Two cutter motors of a robotic mower hang their razor discs under this pan, which shrouds the razors and carries a guard below them. From a datum midway between the shafts at the razors' height (x across, y rearward, z up), the shafts stand at x 102.5, y −42 and x −102.5, y 42, with 215 mm tip circles; each 0.7 kg motor sits at z 26 on a 44 mm pilot and four M4 screws on a 29 mm radius, and a steel hanger is held at z 26 by four 4.2 mm screws at x ±15, y −52 and 8. The guard meets the pan at z −4 with six 4.2 mm screws, at −105, 0 and 105 mm along the line through the shafts and 124.5 mm either side of it; expect wet clippings, stones and 40 N under one edge, and 10,000 a year.

I follow the two tip circles with one slanted, round-ended tray, 119 mm in radius about each shaft. Inside its 3 mm wall that leaves about 8 mm to the razors, enough for clippings to move and for small errors of the discs.

Glass-filled polypropylene doesn't rust under wet grass and absorbs stone strikes. The tray is moulded in one shot, gated in the middle. The roof's edge slopes at 42 degrees from the vertical, which stiffens it and sheds clippings.

Each motor would make a flat roof flex. A ring and eight radial ribs, 6 mm deep, surround its seat underneath and spread the load towards the walls.

The hanger's screws go into four bosses that reach 12 mm down from its seat. The guard's screws go into six lugs outside the shroud, where they can be reached from below and stay away from the razors. Everything draws vertically.

The part in CadQuery (millimetres):

```python
"""Deck pan. The origin here lies 322 ahead of the brief's datum and 100 below it: take 322 from y and 100 from z to get the brief's figures."""

import math
import cadquery as cq


def both(points):
    """Each point and its mirror image across the middle."""
    return [(s * p[0], *p[1:]) for p in points for s in (1, -1)]


WALL, THIN, DRAFT = 3, 2.5, 1
BIG_PILOT = 3.3
BIG_BOSS = 8.4
CUT_WIDTH = 420
OVERLAP = 10
CUT_R = (CUT_WIDTH + OVERLAP) / 4
DECK_Y, STAGGER = 322, 42
ROTORS = [(CUT_WIDTH / 2 - CUT_R, DECK_Y - STAGGER), (CUT_R - CUT_WIDTH / 2, DECK_Y + STAGGER)]
PAN_R, PAN_Z = 119, (96, 126)
SKID_SCREWS = [(u, v) for u in (-105, 0, 105) for v in (PAN_R + 5.5, -PAN_R - 5.5)]  # along and across the line through both rotors
CUTTER_PILOT = 44
LINK_Y = 120
LINK_L = 170
TOWER_SCREWS = [(15, LINK_Y + LINK_L - 20), (15, LINK_Y + LINK_L + 40)]

DECK = cq.Plane(origin=(0, DECK_Y, 0), xDir=(ROTORS[0][0], -STAGGER, 0), normal=(0, 0, 1))


def deck_at(z):
    """Workplane at height z, with x along the line through both rotors."""
    return cq.Workplane(DECK).workplane(offset=z)


def deck_plan(r, z):
    return deck_at(z).slot2D(2 * math.hypot(ROTORS[0][0], STAGGER) + 2 * r, 2 * r)


def deck_lug(d, at, base, z0, z1, spread=12):
    """A lug: round about at, and widening to the line base."""
    u, v = at
    side, lean = math.copysign(1, v), math.radians(spread)
    dx, dy = d / 2 * math.cos(lean), d / 2 * math.sin(lean)
    foot = dx + (abs(v) + dy - base) * math.tan(lean)
    return (
        deck_at(z0)
        .moveTo(u - dx, v + side * dy)
        .threePointArc((u, v + side * d / 2), (u + dx, v + side * dy))
        .lineTo(u + foot, side * base)
        .lineTo(u - foot, side * base)
        .close()
        .extrude(z1 - z0, taper=DRAFT)
    )


low, top = PAN_Z
knee = top - 11


def dome(g):
    bend = knee - g / 2
    skirt = deck_plan(PAN_R - g, low).extrude(bend - low, taper=3)
    crown_r = PAN_R - g - (bend - low) * math.tan(math.radians(3))
    return skirt.union(deck_plan(crown_r, bend).extrude(top - g - bend, taper=42))


pan = dome(0).cut(dome(WALL))

for cx, cy in ROTORS:
    roof = cq.Workplane("XY", origin=(cx, cy, top - WALL))
    ring = roof.circle(80 / 2).extrude(WALL - 9, taper=DRAFT).cut(
        cq.Workplane("XY", origin=(cx, cy, top - 9)).circle(75.6 / 2).extrude(9 - WALL, taper=DRAFT)
    )
    ribs = roof.polarArray(39 * 1.8, 0, 360, 8).rect(39 * 1.6, 2).extrude(WALL - 9, taper=0.6)
    pan = (
        pan.union(ring)
        .union(ribs)
        .cut(roof.circle((CUTTER_PILOT + 0.2) / 2).extrude(WALL))
        .cut(roof.polarArray(29, 45, 360, 4).circle(4.5 / 2).extrude(WALL))
    )

tower_bosses = (
    cq.Workplane("XY", origin=(0, 0, top - WALL))
    .pushPoints(both(TOWER_SCREWS))
    .circle(BIG_BOSS / 2)
    .extrude(WALL - 12, taper=DRAFT)
)
tower_pilots = (
    cq.Workplane("XY", origin=(0, 0, top - 12))
    .pushPoints(both(TOWER_SCREWS))
    .circle(BIG_PILOT / 2)
    .extrude(12)
)
pan = pan.union(tower_bosses).cut(tower_pilots)

for at in SKID_SCREWS:
    pan = pan.union(deck_lug(BIG_BOSS + 3, at, PAN_R - 1.5, low, low + THIN))

skid_bosses = (
    deck_at(low + THIN)
    .pushPoints(SKID_SCREWS)
    .circle((BIG_BOSS + 0.4) / 2)
    .extrude(11 - THIN, taper=DRAFT)
)
skid_ribs = (
    deck_at(low + THIN)
    .pushPoints([(u, math.copysign(PAN_R + 1.75, v)) for u, v in SKID_SCREWS])
    .rect(2, 7.5)
    .extrude(10 - THIN, taper=0.6)
)
skid_pilots = deck_at(low).pushPoints(SKID_SCREWS).circle(BIG_PILOT / 2).extrude(11)

result = pan.union(skid_bosses).union(skid_ribs).cut(skid_pilots)
```
